- Outer skin of the last bay of a drone's wing, ahead of the foot at the wing's tip.
- Datum: the bay's inner edge, distances outward. The bay is 332 mm long.
- Wing section: about 440 mm deep. From the trailing edge the underside runs straight for 390 mm, then come arcs of 110 mm radius over 22°, 11 over 125°, 120 over 19°, 390 over 19° and 950 over 9°, with 2 mm straights between.
- Ribs, 6 mm thick, stand flush with the inner edge and at 166 mm. The foot has a spigot that enters the last 10 mm. All three lie 0.56 mm inside the section. They end ahead of the trailing edge: the inner rib by 14 mm, the middle one by 85 mm and the spigot by 24 mm.
- Two spars run through the bay and carry the bending.
- Air load: about 0.9 kPa, 2.2 kPa in a gust.
- Rain, grass and grit when the aircraft stands on its wings.
- Yearly quantity: 40.

The section is the same along the whole bay, so the skin only curves one way and can be rolled from flat sheet. That avoids moulds, and a dented skin can be made again in a plain workshop.

The sheet is 5052-H32, which takes the tight 11 mm nose radius without cracking and stands up to rain. It is cut by laser and rolled into one piece that wraps the nose, so the only joint lies at the trailing edge, where the two edges are bonded together.

The spars carry the wing, so the skin just has to hold its shape under the air load. A thickness of 0.46 mm is enough because the free lengths between ribs and spigot are only about 155 mm. Behind the middle rib's end the skin runs free for 316 mm, from the inner rib to the spigot, but there the bonded trailing edge, 85 mm behind that rib, holds it too. It leaves 0.1 mm for glue on the ribs.

There are no holes or flanges: the skin is bonded to both ribs and to the foot's spigot.

The part in CadQuery (millimetres):

```python
"""Tip skin. x runs along the span from the bay's middle, 166 mm from its inner edge; y points aft, and z up in flight."""

import math
import cadquery as cq

TRAILING, UNDERSIDE, UNDERSIDE_SLOPE = (220, -8), 390, 2.5
FOIL, FOIL_FLAT = ((110, 22), (11, 125), (120, 19), (390, 19), (950, 9)), 2  # radius and angle of each arc, from below round the nose
SKIN = 0.46
CUFF_S = 80
SEAM_S = (469, 1486)
SEAM_GAP = 4
TIP_S = 1820
PANELS = ((CUFF_S, SEAM_S[0] - SEAM_GAP / 2), (SEAM_S[0] + SEAM_GAP / 2, SEAM_S[1] - SEAM_GAP / 2), (SEAM_S[1] + SEAM_GAP / 2, TIP_S))


def polar(radius, angle):
    return radius * math.cos(math.radians(angle)), radius * math.sin(math.radians(angle))


def foil_points(inset=0):
    """The wing's section so far under its skin, from the lower trailing edge round the nose to the upper: its ends, and each arc's start, middle and end."""
    heading = 180 + UNDERSIDE_SLOPE
    along, inward = (lambda: cq.Vector(*polar(1, heading))), (lambda: cq.Vector(*polar(1, heading - 90)))
    at, flat = cq.Vector(*TRAILING) + inward() * inset, UNDERSIDE
    points = [at]
    for radius, angle in FOIL:
        at = at + along() * flat
        points.append(at)
        centre = at + inward() * (radius - inset)
        for _ in range(2):
            heading -= angle / 2
            at = centre - inward() * (radius - inset)
            points.append(at)
        flat = FOIL_FLAT
    outer = at - inward() * inset
    points.append(at + along() * ((TRAILING[0] - outer.x) / along().x))
    return [(point.x, point.y) for point in points]


def trace(sketch, points):
    """Draws the section on from its first point, in lines and arcs by turns."""
    for i in range(1, len(points) - 1, 3):
        sketch = sketch.lineTo(*points[i]).threePointArc(points[i + 1], points[i + 2])
    return sketch.lineTo(*points[-1])


panel = PANELS[2]

outer, inner = foil_points(), foil_points(SKIN)[::-1]
sheet = trace(cq.Workplane("YZ").moveTo(*outer[0]), outer)
sheet = trace(sheet.lineTo(*inner[0]), inner).close()

result = sheet.extrude((panel[1] - panel[0]) / 2, both=True)
```
